The closed left fist of a toy robot is made in two halves, parted fore and aft along the arm. This is the half that faces the body, with finger tips and thumb. Datum: the wrist's centre in the parting plane; mm.

- The forearm's cuff closes round the wrist. Its opening is 18.3 fore and aft, and 13 across at its front and back ends, widening to 14.1 in the middle. Its end wall lies between 0.3 and 2.5 above the datum, with free space above.
- The fist must not turn in the cuff, or come out under a 90 N pull.
- The outer half's outline: 29 to 32 wide, down to about 29 below the wrist. Half of a round knob, 11 across, stands 2.6 out of its front edge, centred 18.2 below the datum; the other half of the knob is on this part.
- It has a 5.5 boss, 3 behind the axis and 10.7 below the datum, which ends 2 outside the parting.
- 100,000 a year.

The pull decides the wrist. A flange 2.6 mm thick sits above the cuff's wall and overlaps the opening by at least 1.8 mm. Sheared off round both halves' necks, about 62 mm long, it would see 90/(62 × 2.6) = 0.6 MPa. The neck is oblong, 18 mm fore and aft, so it can't turn.

The half is an ABS shell with 1.8 mm walls. Four fingers at 7.4 mm pitch curl to 14.6 mm depth, and the thumb lies over their front, about 18 mm deep. Everything faces the opening direction, so a plain two-part mould does it.

One screw closes the fist. Its well is on this side, hidden towards the body, and ends in a socket for the other half's boss. The cuff's opening, close round the neck, keeps the wrist end shut.

The model, in CadQuery:

```python
"""Left fist palm. z = 0 is the parting, and z points toward the body.
It is drawn as the right fist's, with x pointing back; in the mirrored result x points forward."""

import math
import cadquery as cq


def whole(half):
    """A symmetric outline from its right half."""
    return [*half, *((-p[0], *p[1:]) for p in reversed(half) if p[0])]


def oblong(x0, x1, y0, y1, r=0):
    return [(x0, y0, r), (x1, y0, r), (x1, y1, r), (x0, y1, r)]


WALL = 1.8
DRAFT = 2  # degrees on outer walls
PIN_DRAFT = 0.6  # on bosses, ribs and bores
BOSS_D, CLEARANCE_D = 5.5, 2.9
WELL_D, WELL_BOSS_D, WELL_FLOOR, SPIGOT = 5.4, 8.2, 2, 1.2  # a screw's well, whose socket takes the end of the other half's boss
FIST_JOINT = -2
FIST_FLANGE = (2.7, 5.3)
WRIST = (9, 6.5)
FIST, FIST_DEPTH, FIST_SCREW = whole([(15, -24.2, 3), (16, -13.7, 4), (14.6, 0, 1)]), 13, (3, -10.7)
FINGER_PITCH, FINGER_ENDS = 7.4, (-28.5, -29.3, -29.1, -27.7)
THUMB = [(-25.4, -15.4, -3.4, 16, 2, 3), (-21.6, -17.2, -1.4, 19, 3, 6), (-14, -17.2, -3.4, 16.4, 3, 6), (-5, -15.6, -6.6, 13.4, 2, 4)]


def tan(degrees):
    return math.tan(math.radians(degrees))


def spans(lengths, rounds, closed):
    """Straights and rounded corners of a chain of points, each as the (leg, share of it) of its two or three poles."""
    shares = []
    for k, length in enumerate(lengths):
        a, b = rounds[k] / length, rounds[(k + 1) % len(rounds)] / length
        shares.append((a / (a + b), a / (a + b)) if a + b > 0.85 else (a, 1 - b))
    out = []
    for k, (a, b) in enumerate(shares):
        if rounds[k] and (closed or k):
            out.append([((k - 1) % len(shares), shares[k - 1][1]), (k, 0), (k, a)])
        if b > a:
            out.append([(k, a), (k, b)])
    return out


def curve(poles):
    return cq.Edge.makeLine(*poles) if len(poles) == 2 else cq.Edge.makeBezier(poles)


def bend(a, b, c, t):
    """The point at t of the curve with poles a, b and c."""
    return a * (1 - t) ** 2 + b * (2 * t * (1 - t)) + c * t ** 2


def patch(poles):
    """A face from two or three rows of two or three poles."""
    columns = [list(column) for column in zip(*poles)]
    if len(poles) == len(columns) == 2:
        (a, b), (d, c) = poles
        if abs((b - a).cross(d - a).normalized().dot(c - a)) < 1e-9:
            return cq.Face.makeFromWires(cq.Wire.makePolygon([a, b, c, d], close=True))
    if len(poles) == 2:
        return cq.Face.makeRuledSurface(curve(poles[0]), curve(poles[1]))
    if len(columns) == 2:
        return cq.Face.makeRuledSurface(curve(columns[0]), curve(columns[1]))
    border = [curve(side) for side in (poles[0], columns[-1], poles[-1][::-1], columns[0][::-1])]
    steps = (0.25, 0.5, 0.75)
    inner = [bend(*(bend(*row, t) for row in poles), s) for s in steps for t in steps]
    return cq.Face.makeNSidedSurface(border, inner)


def skin(net, along, across, closed):
    """A solid lofted through the sections of net, with the corners rounded that along and across name. Sections that aren't closed stand on a flat floor."""
    def spot(row, column):
        (i, s), (j, t) = row, column
        k = (j + 1) % len(net[0])
        return (net[i][j] * (1 - t) + net[i][k] * t) * (1 - s) + (net[i + 1][j] * (1 - t) + net[i + 1][k] * t) * s

    faces = [patch([[spot(r, c) for c in columns] for r in rows]) for rows in along for columns in across]
    ends = [[curve([spot(r, c) for c in columns]) for columns in across] for r in (along[0][0], along[-1][-1])]
    if not closed:
        sills = [cq.Edge.makeLine(net[k][0], net[k][-1]) for k in (0, -1)]
        rims = [curve([spot(r, c) for r in rows]) for c in (across[0][0], across[-1][-1]) for rows in along]
        ends = [ends[0] + sills[:1], ends[1] + sills[1:], rims + sills]
    faces += [cq.Face.makeFromWires(cq.Wire.assembleEdges(edges)) for edges in ends]
    return cq.Solid.makeSolid(cq.Shell.makeShell(faces))


def inset(outline, by):
    """The outline with each side moved inward."""
    points = [cq.Vector(p[0], p[1], 0) for p in outline]
    turn = math.copysign(1, sum(a.cross(b).z for a, b in zip(points, points[1:] + points[:1])))
    normals = [cq.Vector(0, 0, turn).cross(b - a).normalized() for a, b in zip(points, points[1:] + points[:1])]
    moved = [p + (normals[k - 1] + normals[k]) * (by / (1 + normals[k - 1].dot(normals[k]))) for k, p in enumerate(points)]
    return [(m.x, m.y, *p[2:]) for m, p in zip(moved, outline)]


def stack(outline, levels, along, offset=0):
    """An outline of (x, y, corner's round) lofted through levels of (z, inset)."""
    net = [[cq.Vector(p[0], p[1], z) for p in inset(outline, by)] for z, by in levels]
    base = inset(outline, offset)
    sides = [math.dist(a[:2], b[:2]) for a, b in zip(base, base[1:] + base[:1])]
    return skin(net, along, spans(sides, [p[2] for p in outline], True), True)


def mound(outline, top, edge, grow=0):
    """An outline raised from the parting to top, with its upper edge rounded (a size, or width and height). grow offsets it; a room reaches 1 under the parting."""
    wide, high = (max(e + grow, 0.3) for e in (edge if isinstance(edge, tuple) else (edge, edge)))
    floor, top = -int(grow < 0), top + grow
    outline = [(x, y, max(r + grow * 0.6, 0.3) if r else 0) for x, y, r in outline]
    levels = [(z, z * tan(DRAFT) - grow + more) for z, more in ((floor, 0), (top - high, 0), (top, 0), (top, wide))]
    return stack(outline, levels, [[(0, 0), (0, 1)], [(1, 0), (2, 0), (2, 1)]], -grow)


def hull(rows, grow=0, soft=99, round_=99):
    """A half body along y through rows (y, x0, x1, top, bevel's width, its height).
    soft rounds it from row to row, round_ across. grow offsets it; a room reaches 1 under the parting."""
    middle, half = (rows[0][0] + rows[-1][0]) / 2, (rows[-1][0] - rows[0][0]) / 2
    net = []
    for y, x0, x1, top, *bevel in rows:
        w, h = [v * max(1, -1.15 * grow / math.hypot(*bevel)) for v in bevel]
        lean = min(tan(DRAFT + 0.5), (x1 - x0 - 2 * w) / top / 3)
        section = [(x0, 0), (x0 + lean * (top - h), top - h), (x0 + lean * top + w, top), (x1 - lean * top - w, top), (x1 - lean * (top - h), top - h), (x1, 0)]
        net.append([cq.Vector(x, y - (y - middle) / half * z * tan(DRAFT), z) for x, z in section])
    if grow:
        net = offset_net(net, grow)
    rounds = [0, *[soft] * (len(rows) - 2), 0]
    legs = [math.hypot(b[0] - a[0], max(abs(b[1] - a[1]), abs(b[2] - a[2]))) for a, b in zip(rows, rows[1:])]
    sides = [sum((s[j + 1] - s[j]).Length for s in net) / len(net) for j in range(5)]
    corners = [max(round_ + grow * 0.4, 0.3)] * 4
    return skin(net, spans(legs, rounds, False), spans(sides, [0, *corners, 0], False), False)


def offset_net(net, grow):
    """The net moved off its own faces by grow, with ends and floor kept flat."""
    out, last = [], len(net) - 1
    for i, section in enumerate(net):
        out.append([])
        for j, p in enumerate(section):
            ups = [(net[i + s][j] - p) * s for s in (-1, 1) if 0 <= i + s <= last]
            overs = [(section[j + s] - p) * s for s in (-1, 1) if 0 <= j + s < len(section)]
            faces = [(a.cross(b).normalized(), grow, 1) for a in overs for b in ups]
            if i in (0, last):
                faces.append(((section[-1] - section[0]).cross(section[2] - section[0]).normalized() * (-1 if i else 1), grow, 1e4))
            if j in (0, len(section) - 1):
                faces.append((cq.Vector(0, 0, -1), 1 if grow < 0 else 0, 1e4))
            a, b, c = [sum((n * (n.dot(e) * w) for n, _, w in faces), e * 0.03) for e in (cq.Vector(1, 0, 0), cq.Vector(0, 1, 0), cq.Vector(0, 0, 1))]
            r = sum((n * (g * w) for n, g, w in faces), cq.Vector(0, 0, 0))
            move = cq.Vector(r.dot(b.cross(c)), r.dot(c.cross(a)), r.dot(a.cross(b))) * (1 / a.dot(b.cross(c)))
            if j in (0, len(section) - 1):
                move = cq.Vector(move.x, move.y, -int(grow < 0))
            if i in (0, last):
                n = faces[len(ups) * len(overs)][0]
                move = move + cq.Vector(0, (grow - n.dot(move)) / n.y, 0)
            out[-1].append(p + move)
    return out


def turned(profile, at=(0, 0)):
    """A profile of (radius, z) revolved about the upright through at."""
    return (
        cq.Workplane("XZ")
        .polyline(profile)
        .close()
        .revolve(360, (0, 0, 0), (0, 1, 0))
        .rotate((0, 0, 0), (0, 0, 1), 17)
        .translate((at[0], at[1], 0))
    )


def lying(profile, y=0):
    """A profile of (x, radius) revolved about a line along x in the parting: its upper half."""
    return (
        cq.Workplane("XY")
        .polyline([(profile[0][0], 0), *profile, (profile[-1][0], 0)])
        .close()
        .revolve(180, (0, 0, 0), (1, 0, 0))
        .translate((0, y, 0))
    )


def well_boss(at, z, roof):
    """The boss round a screw's well; the other half's boss ends at z, in its socket."""
    r, foot = WELL_BOSS_D / 2, z - SPIGOT
    return turned([(0, foot), (r, foot), (r + (roof - foot) * tan(PIN_DRAFT), roof), (0, roof)], at)


def well(at, z, roof=70):
    r, socket, head = CLEARANCE_D / 2, BOSS_D / 2 + 0.1, z + WELL_FLOOR
    return turned([(0, z - SPIGOT - 0.1), (socket + 0.15, z - SPIGOT - 0.1), (socket, z), (r, z), (r, head), (WELL_D / 2, head),
                   (WELL_D / 2 + (roof - head) * tan(PIN_DRAFT), roof), (0, roof)], at)


def fist_forms(grow):
    """x points back, y up the arm; the half with finger tips and thumb."""
    fingers = []
    for k, end in enumerate(FINGER_ENDS):
        x = (k - 1.5) * FINGER_PITCH
        fingers.append(mound(oblong(x - 4.2, x + 4.2, end, -14.7, 3), 14.6, (3.2, 5), grow))
    return [
        mound(FIST, FIST_DEPTH, 2.6, grow),
        mound(oblong(-WRIST[0], WRIST[0], -6, FIST_FLANGE[1] - 0.4), WRIST[1], 1, grow),
        *fingers,
        hull(THUMB, grow, 99, 3),
    ]


def fist_palm():
    first, *others = fist_forms(0)
    # flange, trapped in the cuff
    flange = (
        cq.Workplane("XY", origin=(0, sum(FIST_FLANGE) / 2, 0))
        .rect(2 * (WRIST[0] + 2.4), FIST_FLANGE[1] - FIST_FLANGE[0])
        .extrude(WRIST[1] + 2.4, taper=1)
    )
    fist = (
        cq.Workplane(obj=first.fuse(*others))
        .union(flange)
        .union(lying([(-18.2, 3.6), (-17.9, 5.4), (-14, 5.7)], -18.2))
    )
    fist = fist.newObject([fist.val().cut(*fist_forms(-WALL))])
    # the boss ends in the middle of the shell's wall
    return (
        fist.union(well_boss(FIST_SCREW, FIST_JOINT, FIST_DEPTH - WALL / 2))
        .cut(well(FIST_SCREW, FIST_JOINT))
    )


result = fist_palm().mirror("YZ")
```
